Between the floor and the top rim of an underwater robot's compartment, 193 mm apart, this wall closes the front from one side wall's seam to the other's, 276 mm to each side of the middle. Behind it a dry room reaches 183 mm to each side, under 5 m of water; beyond that the compartment floods, and its trapped air has to get out. Two lamp and camera cables enter the dry room through M12 glands, 95 mm above the lower edge and 150 to each side. Two 8 mm bracket plates for the lifting head stand upright on the wall, 216 mm to each side, and each pulls and pushes with up to 3 kN near the top and bottom edges. Sixty are needed a year.

The neighbours give the outline, 552 x 193 mm, so thickness and openings are what I choose. Over the dry room 0.05 MPa acts on a span of 193 mm. With 4 mm of steel that makes about 70 MPa, comfortable for S235.

The brackets' forces arrive close to the edges, where floor and rim take them, so the wall needs no ribs.

Air collects at the top of the flooded sides. I put a 20 mm hole there on each side, 245 mm from the middle and 178 mm up, which leaves 5 mm of steel above it. It lies between the bracket plate and the seam, clear of both welds. The glands get 12.3 mm holes. The wall is one flat laser cut, welded in and painted with the compartment.

The part in CadQuery (millimetres):

```python
"""Hull front. x runs across from the robot's middle, y up from the ground: the wall's lower edge lies at y = 305. Its outer face is z = 0."""

import cadquery as cq

SIDES = (-1, 1)  # left, right
HULL_Z = 300
HULL_TOP = 513
HULL_T = 4
SEAM_Y = (276, 246)
FLOOR_T = 5
RIM_T = 15
FLOOR_Z = HULL_Z + FLOOR_T
WALL_H = HULL_TOP - RIM_T - FLOOR_Z
AIR_HOLE, AIR_Z, AIR_YS = 20, 483, (245, 60)  # the flooded part's air leaves here; distances from the middle: in the front wall, between bracket plate and seam, and in the rear wall
FRONT_GLANDS = [(-150, 400), (150, 400)]

half = SEAM_Y[0]
openings = [([(s * AIR_YS[0], AIR_Z) for s in SIDES], AIR_HOLE), (FRONT_GLANDS, 12.3)]

wall = cq.Workplane("XY").center(0, FLOOR_Z + WALL_H / 2).rect(2 * half, WALL_H).extrude(HULL_T)
for points, d in openings:
    wall = wall.cut(cq.Workplane("XY").pushPoints(points).circle(d / 2).extrude(HULL_T))

result = wall
```
